We need a carrier for the electric units in the nose of a delivery van, 2,000 a year.

Origin: its centre; x across the van, y forward, in mm. Four 40 mm square hangers come down onto its upper face at x ±275, y ±110. The units stand on that face on M6 bolts:

- brake unit, 4.8 kg: (-410, ±87)
- charger, 7 kg: (-200, ±112) and (-80, ±112)
- fuse box, 1.2 kg: (40, ±112)
- horn: (185, 28) and (185, 112)
- parking brake controller: (185, -109) and (185, -15)
- buffer battery, 5.2 kg: (405, ±112)

Their feet are 30 mm square. The battery reaches to x = 480 and the brake unit to x = -465. Jolts reach 3 g, and the wheels shake the frame at 10 to 15 Hz, which the carrier must not amplify. Spray comes up from the road.

Fourteen bolts and four hangers want one flat face, so I laser-cut a 3 mm S355 sheet, 1,000 mm across, with 6.6 mm holes, and fold it on a press brake.

Vibration decides the shape. Charger and fuse box hang about 80 N in the middle of a 550 mm span. A flat sheet would sag 2 mm there and bounce at about 11 Hz, in step with the wheels. I fold a 30 mm lip up along both long edges. That makes the section about 60 times as stiff and lifts the bounce to over 80 Hz.

The tray is 310 mm deep, so the feet lie clear of the bends, which have a 5 mm inside radius. The short ends stay open, so water runs off. At 3 g the battery, 130 mm outside its hangers, causes only 13 MPa. The tray is welded to the hangers and dip-coated.

The model, in build123d:

```python
"""Front tray."""

import math
from build123d import *

def sin(degrees):
    return math.sin(math.radians(degrees))


def tan(degrees):
    return math.tan(math.radians(degrees))


def shifted(places, *centres):
    return [(x + a, y + b) for a, b in centres for x, y in places]


TRAY_T = 3
TRAY_LIP = 30
TRAY_BEND = 5
FRONT_TRAY = (1000, 310)
PANEL_FEET = [(x, y) for x in (-192, 192) for y in (-85, 85)]
UNITS = {  # size, feet, ribbed
    "Inverter": ((260, 150, 90), [(x, y) for x in (-142, 142) for y in (-55, 55)], True), "Charger": ((170, 200, 85), [(x, y) for x in (-60, 60) for y in (-112, 112)], True),
    "Brake unit": ((110, 150, 90), [(0, -87), (0, 87)], False), "Fuse box": ((150, 200, 55), [(0, -112), (0, 112)], False), "Buffer battery": ((150, 200, 130), [(0, -112), (0, 112)], False),
    "Parking brake controller": ((80, 70, 45), [(0, -47), (0, 47)], False),
    "Horn": ((60, 60, 50), [(0, -42), (0, 42)], False), "Computer": ((360, 220, 60), PANEL_FEET, True), "Sensor hub": ((360, 220, 50), PANEL_FEET, True)}
FRONT_UNITS = {"Brake unit": (-410, 0), "Charger": (-140, 0), "Fuse box": (40, 0), "Horn": (185, 70), "Parking brake controller": (185, -62), "Buffer battery": (405, 0)}
ADD = Mode.ADD
CUT = Mode.SUBTRACT
Z = Vector(0, 0, 1)


def joined(runs):
    """A face inside a chain of points, three-point arcs and longer runs, which are splines."""
    edges = [Edge.make_three_point_arc(*run) if len(run) == 3 else Edge.make_spline(run) for run in runs if len(run) > 2]
    for run, following in zip(runs, runs[1:] + runs[:1]):
        if (following[0] - run[-1]).length > 1e-6:
            edges.append(Edge.make_line(run[-1], following[0]))
    face = Face(Wire(edges))
    return face if face.normal_at().Z > 0 else -face


def outline(*corners):
    """A polygon; a third number rounds that corner."""
    points, runs = [Vector(c[0], c[1]) for c in corners], []
    for k, (corner, p) in enumerate(zip(corners, points)):
        if len(corner) == 2 or not corner[2]:
            runs.append([p])
            continue
        back, on = (points[k - 1] - p).normalized(), (points[(k + 1) % len(points)] - p).normalized()
        half = back.get_angle(on) / 2
        leg = corner[2] / tan(half)
        runs.append([p + back * leg, p + (back + on).normalized() * corner[2] * (1 / sin(half) - 1), p + on * leg])
    return joined(runs)


def folded(path, thickness, radius):
    """The section of a bent sheet: path is its outer face, and the sheet lies to the left of it."""
    points = [Vector(p) for p in path]
    ways = [(b - a).normalized() for a, b in zip(points, points[1:])]
    outer, inner = [], []
    for k, p in enumerate(points):
        before, after = ways[max(k - 1, 0)], ways[min(k, len(ways) - 1)]
        q = p + Z.cross(before + after) * (thickness / (1 + before.dot(after)))
        radii = (0, 0) if k in (0, len(ways)) else (radius + thickness, radius) if before.cross(after).Z > 0 else (radius, radius + thickness)
        outer.append((p.X, p.Y, radii[0]))
        inner.append((q.X, q.Y, radii[1]))
    return outline(*outer, *reversed(inner))


def prism(sketch, start, end, mode=ADD, plane=Plane.XY, taper=0):
    """Extrudes a sketch between two heights over a plane; with taper it narrows toward the end."""
    face = plane.offset(start) * sketch
    way = plane.z_dir * (end - start)
    if taper:
        add(Solid.extrude_taper(face if face.normal_at().dot(way) > 0 else -face, way, taper), mode=mode)
    else:
        add(Solid.extrude(face, way), mode=mode)


def rounds(diameter, places, start, end, mode=ADD, plane=Plane.XY):
    """Round bosses at several places of a plane."""
    add([Solid.make_cylinder(diameter / 2, abs(end - start), Plane(plane.from_local_coords((*p, min(start, end))), plane.x_dir, plane.z_dir)) for p in places], mode=mode)


def holes(diameter, places, start, end, plane=Plane.XY):
    rounds(diameter, places, start, end, CUT, plane)


size = FRONT_TRAY
spots = [p for piece, at in FRONT_UNITS.items() for p in shifted(UNITS[piece][1], at)]

with BuildPart() as piece:
    prism(folded([(-size[1] / 2, TRAY_LIP), (-size[1] / 2, 0), (size[1] / 2, 0), (size[1] / 2, TRAY_LIP)], TRAY_T, TRAY_BEND), -size[0] / 2, size[0] / 2, plane=Plane.YZ)
    holes(6.6, spots, 0, TRAY_T)

result = piece.part
```
